The elbow joins a monitor arm's lower arm to two parallel links. Datum: centre of its lower face; x toward the display, z up. Sizes in mm.

- Below: a steel post, 30 across, pressed in 18 deep and held by an M6 screw on the axis.
- Upper link: 8 mm cross pin at x 29, z 71.5. Its bush flanges stand 34 apart, and its cheeks sweep a 28 radius round the pin.
- Lower link: an M6 pivot screw from each side at x 29, z 43.5, on 12 × 1 shims. Its flanges stand 30.4 apart.
- M8 adjusting bolt, head 13 across, seated at x 11, z 65, leaning back 11 degrees and turned from above. An M15 × 1 ring holds its head down.
- The bolt moves a nut block, 14 wide and 9 high, by 30.5. The block reaches 6 behind the bolt's axis and must not turn.
- Gas spring: its rod, 10 across, is pinned to the block 12.5 ahead of the bolt's axis. It runs forward between the cheeks and swings up and down with the links.

Loads: 2.5 kN on the upper pivot, 1.5 kN on the lower, 1,040 N up on the ring, 92 N m on the post. 30,000 a year.

So many seats at different angles in one piece call for a pressure die casting in A380, with the fits machined afterwards. It parts down the middle. Slides form the slot, the sloping top and the socket.

The body is a 45 mm round boss. Two cheeks reach forward from it to the pivots. Their outer faces are 30 mm apart, with raised pads of 33.6 mm at the upper pin, so each link has 0.2 mm of play per side. At the pin each cheek is about 9 mm thick, and 2.5 kN bears on it with only 17 MPa.

The slot between the cheeks starts 14.4 mm wide. It guides the 14 mm block, stops it turning and lets the spring through. The bolt's seat is a roof 3 mm thick over the slot. Above it, a 15.2 mm well leads down to the M15 × 1 thread for the ring. The top slopes at 44 degrees, and the sides are cut back round the upper pin for the link's cheeks.

The part in CadQuery (millimetres):

```python
"""Elbow."""

from math import radians, tan
import cadquery as cq

POST_SEAT_D = 30
POST_HEAD_L = 18
POST_THREAD = 15
POST_BOSS = 13
BOSS_D = 45
PIVOT_X = 29
PIVOT_Z = 71.5
PIVOT_GAP = 28
ELBOW_H, ELBOW_BACK_H, ELBOW_SLOPE, HORN_R = 85, 49.5, 44, 28
TONGUE, PAD, SLOT = 15, 16.8, 7.2  # half widths: at the lower pivots, at the upper ones, between the cheeks
PAD_D = 17.6
SHIM_D = 12
SHIM_T = 1
BOLT_X, BOLT_SEAT, BOLT_WELL = 11, 65, 15.2
BOLT_LEAN = 11  # offsets the gas spring's rise in force, so that a display floats at every height
BOLT_L, BOLT_HOLE, ROOF_T = 45, 8.3, 3
RING_D = 15
RING_THREAD = (3.5, 9.5)  # from the bolt's seat
SLIDER_H = 9
SLIDER_BACK = 6
LEVER_TRAVEL = 30.5
Y = cq.Vector(0, 1, 0)
Z = cq.Vector(0, 0, 1)
SIDES = (1, -1)


def slope(angle):
    return tan(radians(angle))


def peg(at, way, d, length, draft=0):
    if draft:
        return cq.Solid.makeCone(d / 2, d / 2 - length * slope(draft), length, at, way)
    return cq.Solid.makeCylinder(d / 2, length, at, way)


ELBOW_TOP = cq.Plane((-BOSS_D / 2, 0, ELBOW_BACK_H), (0, 1, 0), (-slope(ELBOW_SLOPE), 0, 1))
ELBOW_PIVOTS = [(PIVOT_X, PIVOT_Z), (PIVOT_X, PIVOT_Z - PIVOT_GAP)]
POST_FLOOR = POST_HEAD_L - 0.4
ADJUST = cq.Plane((BOLT_X, 0, BOLT_SEAT), (1, 0, slope(BOLT_LEAN)), (-slope(BOLT_LEAN), 0, 1))  # the adjusting bolt's seat
EYE_TOP = -ROOF_T - SLIDER_H


def on_bolt(x, z):
    """A place in the elbow's side view, measured from the adjusting bolt's seat, across and along its axis."""
    point = ADJUST.toWorldCoords((x, 0, z))
    return point.x, point.z


def above_top(offset=0):
    """All that lies above the elbow's sloping top."""
    return cq.Workplane(ELBOW_TOP).workplane(offset=offset).rect(200, 200).extrude(100)


def cheek_slot(side, back, front):
    """The slot between two cheeks, which widens from back to front."""
    wide = SLOT + abs(front - back) * slope(1)
    plan = [(back, -SLOT), (front, -wide), (front, wide), (back, SLOT)]
    return (
        cq.Workplane("XZ").polyline(side).close().extrude(wide, both=True)
        .intersect(cq.Workplane("XY").polyline(plan).close().extrude(100))
    )


def elbow_slot():
    back, edge = -SLIDER_BACK - 0.05, RING_D / 2 + 2.5
    heel, roof = on_bolt(back, EYE_TOP - LEVER_TRAVEL), on_bolt(back, -ROOF_T)
    side = [heel, (20, heel[1] - 0.2), (24, 15), (45, 6), (70, 6), (70, 95), (PIVOT_X, 95), (PIVOT_X, ELBOW_H - 3.6), on_bolt(edge, 11.5), on_bolt(edge, -ROOF_T), roof]
    # over the post's screw, between the two rails that the block runs on
    low, high = POST_HEAD_L + POST_THREAD - 0.25, roof[1] - 0.15
    pocket = (
        cq.Workplane("ZY", origin=(15, 0, (low + high) / 2))
        .placeSketch(cq.Sketch().rect(high - low, 6).vertices().fillet(1))
        .extrude(18.5, taper=1)
    )
    return cheek_slot(side, roof[0], 70).union(pocket)


def elbow_room():
    """The post's socket, and the hollows that rise from it on both sides of the screw's boss"""
    floor = (0, 0, POST_FLOOR)
    wall = -SLIDER_BACK - 3.5
    block = [(wall, -8.5), (wall + 20, -28.5), (wall + 20, 28.5), (wall, 8.5)]
    return (
        cq.Workplane(obj=peg(floor, Z, POST_SEAT_D - 1.3, 50, 1))
        .cut(peg((PIVOT_X, -30, PIVOT_Z), Y, 2 * HORN_R + 7, 60))
        .cut(peg(floor, Z, POST_BOSS, 50, -1))
        .cut(cq.Workplane("XY", origin=floor).rect(BOSS_D, 3.5).extrude(50, taper=-1))
        .cut(cq.Workplane(ADJUST).polyline(block).close().extrude(60, both=True))
        .cut(above_top(-4))
        .union(peg((0, 0, 0), Z, POST_SEAT_D - 0.6, POST_FLOOR, 1))
        .union(peg(floor, Z, 4.6, 10, 2))
    )


def bolt_well():
    """An upright core within the leaning well."""
    return peg((BOLT_X - 2, 0, ELBOW_H), -Z, BOLT_WELL - 5, ELBOW_H - BOLT_SEAT - 1, 1.5)


def elbow_tongue():
    front = PIVOT_X + 10
    side = cq.Sketch().polygon([(0, 14), (17, 14), (34, 25), (34, 34), (front, 38), (front, ELBOW_H), (0, ELBOW_H), (0, 14)])
    for x, z, r in ((34, 25, 1), (front, 38, 8), (front, ELBOW_H, 10)):
        side = side.reset().vertices(cq.selectors.NearestToPointSelector((x, z, 0))).fillet(r)
    return cq.Workplane("XZ").placeSketch(side.reset()).extrude(TONGUE, taper=1).mirror("XZ", union=True)


def elbow_casting():
    elbow = cq.Workplane("XY").circle(BOSS_D / 2).extrude(ELBOW_H)
    elbow = elbow.union(
        cq.Workplane("XZ").polyline([(0, 30), (17, 46), (0, 75)]).close()
        .extrude(BOSS_D / 2 - 2, taper=1)
        .mirror("XZ", union=True)
    )
    for s in SIDES:  # room for the upper link's horns
        elbow = elbow.cut(peg((PIVOT_X, s * 25, PIVOT_Z), Y * -s, 2 * HORN_R + 2.6, 25 - TONGUE, 2))
    elbow = elbow.union(elbow_tongue())
    for s in SIDES:
        elbow = elbow.union(peg((PIVOT_X, 0, PIVOT_Z), Y * s, PAD_D, PAD, 2))

    # pockets under the horns
    pocket = cq.Sketch().polygon([(3, 60), (18.5, 60), (18.5, 81), (13.5, 81), (1, 69), (3, 60)]).vertices().fillet(2)
    elbow = elbow.cut(
        cq.Workplane("XZ", origin=(0, TONGUE + 0.1, 0))
        .placeSketch(pocket.reset())
        .extrude(4.3, taper=8)
        .mirror("XZ", union=True)
    )

    elbow = elbow.cut(above_top())
    elbow = elbow.edges("%ELLIPSE").filter(lambda e: e.Center().x < -2).fillet(0.7)

    x, z = ELBOW_PIVOTS[1]
    for s in SIDES:
        elbow = elbow.cut(peg((x, s * TONGUE, z), Y * -s, SHIM_D + 0.5, SHIM_T, 5))
    return elbow.cut(elbow_slot()).cut(elbow_room()).cut(bolt_well())


elbow = (
    elbow_casting()
    .cut(peg((0, 0, 0), Z, POST_SEAT_D, POST_HEAD_L))
    .cut(peg((0, 0, POST_HEAD_L), Z, 6, POST_THREAD + 2))
)
for d, z in zip((RING_D - 1, RING_D, BOLT_WELL), (0, *RING_THREAD)):
    elbow = elbow.cut(peg(ADJUST.toWorldCoords((0, 0, z)), ADJUST.zDir, d, 25))
elbow = elbow.cut(peg(ADJUST.origin, -ADJUST.zDir, BOLT_HOLE, BOLT_L + 1))
for (x, z), d in zip(ELBOW_PIVOTS, (8, 6)):
    elbow = elbow.cut(peg((x, -PAD, z), Y, d, 2 * PAD))

result = elbow
```
